- Stops a robot's 13.5 kg battery at its front end and keeps that end from lifting. The battery is slid in from the back over a painted steel floor plate, 5 mm thick.
- Datum: the battery's centre, on the plate's top face; y points to the back.
- The battery's body ends at y = -150. A ledge 12 mm high and 150 mm wide runs on along the plate to y = -162, where its top and bottom edges are rounded to 3 mm.
- Batteries differ by up to 1 mm in length either way.
- A motor driver stands on the plate from y = -183.5 forwards.
- The plate has two M5 threads for the stop, at x = 66 and -66, y = -174.
- The battery must come out without any work at this end.
- A hard stop on a ramp pushes it forward with 25 N.
- Dry, indoors. Ten a year.

The battery needs a wall to run against and a roof over its ledge, and both can come from one strip of sheet. I bend it in 2 mm DC01 steel, laser-cut and zinc-plated, as wide as the ledge.

The upright stands against the ledge's end at y = -162. The lip passes 0.6 mm above the ledge, so the battery slides under it freely but can't rise. It ends 1 mm short of the battery's body, so the ledge takes the push.

The foot points forward and ends at y = -182, 1.5 mm before the driver. Its two slots are 8 mm long for M5 screws, which gives 1.5 mm of adjustment either way for the battery's length.

Strength doesn't set the thickness: 25 N at half the ledge's height gives 25 x 6 / (150 x 2² / 6) = 1.5 MPa at the foot.

The part in build123d (millimetres):

```python
"""Battery stop."""

from build123d import *

CLEAR = {3: 3.4, 4: 4.5, 5: 5.5, 6: 6.6, 8: 9.0}


def pair(x, y):
    return [(x, y), (-x, y)]


SHEET_T = 2
SHEET_R = 2
BATTERY_L = 300
LEDGE, HOLDER_W = 12, 150  # the battery's case has a hold-down ledge at each end
LEDGE_END = BATTERY_L / 2 + LEDGE
HOLDER_SCREWS = pair(66, -LEDGE_END - 12)
STOP_GAP = 0.6


def outline(corners):
    """A polygon through (x, y) or (x, y, corner radius)."""
    with BuildSketch() as sketch:
        Polygon(*[c[:2] for c in corners], align=None)
        for c in corners:
            if len(c) > 2:
                fillet(sketch.vertices().sort_by_distance((c[0], c[1], 0))[0], c[2])
    return sketch.sketch


def strip(line, t, r):
    """The section of a sheet t thick that lies left of line and is bent to an inside radius r."""
    points = [Vector(p) for p in line]
    ways = [(b - a).normalized() for a, b in zip(points, points[1:])]
    near, far = [], []
    for p, a, b in zip(points, ways[:1] + ways, ways + ways[-1:]):
        q, turn = p + Vector(-a.Y - b.Y, a.X + b.X) * (t / (1 + a.dot(b))), a.cross(b).Z
        near.append((p.X, p.Y) + ((r + t * (turn > 0),) if abs(turn) > 1e-6 else ()))
        far.append((q.X, q.Y) + ((r + t * (turn < 0),) if abs(turn) > 1e-6 else ()))
    return outline(near + far[::-1])


def bent(plane, line, t, r, width):
    with BuildSketch(plane) as section:
        add(strip(line, t, r))
    extrude(section.sketch, amount=width / 2, both=True)


def slab(shape, plane, amount, mode=Mode.ADD):
    """A sketch, extruded from plane along its normal."""
    extrude(plane * shape, amount=amount, dir=plane.z_dir, mode=mode)


def stadium(length, width, at=(0, 0), turn=0):
    with BuildSketch() as sketch:
        with Locations(at):
            SlotOverall(length, width, rotation=turn)
    return sketch.sketch


gap = STOP_GAP

lip = LEDGE + gap
with BuildPart() as part:
    bent(Plane.YZ, [(-LEDGE_END - 20, 0), (-LEDGE_END, 0), (-LEDGE_END, lip), (LEDGE - 1 - LEDGE_END, lip)], SHEET_T, SHEET_R, HOLDER_W)
    for at in HOLDER_SCREWS:
        slab(stadium(8, CLEAR[5], at, 90), Plane.XY, SHEET_T, Mode.SUBTRACT)

result = part.part
```
